On the side of a robot's tool flange we need an enclosure for a small splitter board. It moves with the tool.

Datum: the tool axis and the last joint's seam. y runs along the tool, z outward, x across. The flange is a cylinder of 52 mm radius up to y = 72, with two M4 threads at x = ±10, y = 57. Countersunk screw heads ring it at y = 40.

- **Board:** 48 × 30 mm, two M3 holes 40 mm apart, sockets up to 7 mm tall with leads bending over them.
- **Cables:** one of 6 mm enters from −x; two of 4 mm leave toward the tool. Their snap-in bushings need an 11.1 mm hole with flats 10 apart in a 2.4 mm wall, and 8 mm holes with flats 7.3 apart in 1.6 mm walls.

A flat lid closes it and must come off often. Loads are cable tugs. Keep within 90 mm of the tool axis. 100 a year.

Curved underside, flatted holes and posts in one piece, at 100 a year: laser-sintered PA12, dyed black, makes all of it without a tool.

The box is 58 × 70 mm and its rim lies 78 mm from the tool axis. Its underside is a saddle of 52 mm radius, so it cannot rock on the flange, and shallow pockets clear the screw heads there. Two M4 go through the floor, which is 3 mm thick on its centre line.

Two posts lift the board to 60 mm. Above a 1.6 mm board that leaves 16.4 mm under the lid, more than twice the socket height, for the leads to bend.

Walls are 2.5 mm. Round each bushing I thin them from inside to 2.4 or 1.6 mm, so that the bushings snap in while the outside stays flush. The flats stop them turning.

The lid's four corner posts and the board's posts take heat-set M3 inserts, because threads cut in nylon would wear with frequent opening.

The model, in CadQuery:

```python
"""Interface box."""

import cadquery as cq

RADIAL_Z = 40
RADIAL_SCREWS = {63: 12, 52: 8}  # in each ring, by the link's radius
CLEAR = {2: 2.4, 2.5: 2.9, 3: 3.4, 4: 4.5, 5: 5.5, 6: 6.6, 8: 9}
INSERT_L = {3: 6, 4: 8}  # heat-set inserts in the printed pieces
SINK = {3: 6.72, 4: 8.96}  # ISO 10642 heads
SMALL_R = 52
FLANGE_END_R = 46
BOX_W, BOX_LOW, BOX_HIGH, BOX_FLOOR, BOX_TOP, BOX_WALL = 58, 14, 84, 55, 78, 2.5  # interface box; its floor and top are radii
BOX_SCREWS = (-10, 10)
BOX_SCREW_Z = 57
BOX_BOARD_Z = 38
BOX_BOARD_R = 60
BOX_BOARD_HOLES = (-20, 20)
TOOL_CABLE_D = 6
LEAD_HOLE = 4
BOX_PORT_R, BOX_PORT_X, BOX_INLET_R, BOX_INLET_Z = 65, 15.5, 70, 66
RELIEFS = {LEAD_HOLE: dict(hole=8, flats=7.3, panel=1.6),  # strain relief bushings by cable
           TOOL_CABLE_D: dict(hole=11.1, flats=10, panel=2.4)}


def pegs(points, z, diameter, length):
    """Cylinders along z from the height z, to cut or to join."""
    return cq.Workplane("XY", origin=(0, 0, z)).pushPoints(points).circle(diameter / 2).extrude(length)


BOX_MIDDLE = (BOX_LOW + BOX_HIGH) / 2
BOX_CORNERS = [(x * (BOX_W / 2 - 4.5), BOX_MIDDLE + y * ((BOX_HIGH - BOX_LOW) / 2 - 4.5)) for x in (-1, 1) for y in (-1, 1)]
BOX_POSTS = [(x, BOX_BOARD_Z) for x in BOX_BOARD_HOLES]
BOX_PORTS = [cq.Plane((x, BOX_HIGH, BOX_PORT_R), (1, 0, 0), (0, 1, 0)) for x in (-BOX_PORT_X, BOX_PORT_X)]  # camera lead, servo lead
BOX_INLET = cq.Plane((-BOX_W / 2, BOX_INLET_Z, BOX_INLET_R), (0, 1, 0), (-1, 0, 0))
BOX_RELIEFS = [(BOX_INLET, TOOL_CABLE_D), *((port, LEAD_HOLE) for port in BOX_PORTS)]

box = (
    cq.Workplane("XY", origin=(0, BOX_MIDDLE, BOX_TOP))
    .rect(BOX_W, BOX_HIGH - BOX_LOW)
    .extrude(FLANGE_END_R - BOX_TOP)
    .edges("|Z")
    .fillet(5)
)
box = box.cut(cq.Workplane("XZ").circle(SMALL_R).extrude(BOX_HIGH + 1, both=True))  # saddle

pocket = (
    cq.Workplane("XY", origin=(0, BOX_MIDDLE, BOX_TOP))
    .rect(BOX_W - 2 * BOX_WALL, BOX_HIGH - BOX_LOW - 2 * BOX_WALL)
    .extrude(BOX_FLOOR - BOX_TOP)
    .cut(pegs(BOX_CORNERS, BOX_TOP, 8, BOX_FLOOR - BOX_TOP))
)
box = box.cut(pocket).union(pegs(BOX_POSTS, BOX_FLOOR, 8, BOX_BOARD_R - BOX_FLOOR))

head = pegs([(0, RADIAL_Z)], SMALL_R - 0.5, SINK[4] + 1, 1)
for side in (-1, 1):  # clears the screw heads
    box = box.cut(head.rotate((0, 0, 0), (0, 1, 0), side * 180 / RADIAL_SCREWS[SMALL_R]))

for place, cable in BOX_RELIEFS:  # holes with two flats, in a wall thinned from within
    relief = RELIEFS[cable]
    opening = cq.Sketch().circle(relief["hole"] / 2).rect(relief["hole"], relief["flats"], mode="i")
    box = box.cut(cq.Workplane(place).placeSketch(opening).extrude(-BOX_WALL))
    box = box.cut(
        cq.Workplane(place).workplane(offset=-relief["panel"]).circle(relief["hole"] / 2 + 0.8).extrude(-BOX_WALL)
    )

box = box.cut(pegs([(x, BOX_SCREW_Z) for x in BOX_SCREWS], BOX_FLOOR, CLEAR[4], -6))
for places, z in ((BOX_POSTS, BOX_BOARD_R), (BOX_CORNERS, BOX_TOP)):
    box = box.cut(pegs(places, z, 3 + 1, -(INSERT_L[3] + 2)))

result = box
```
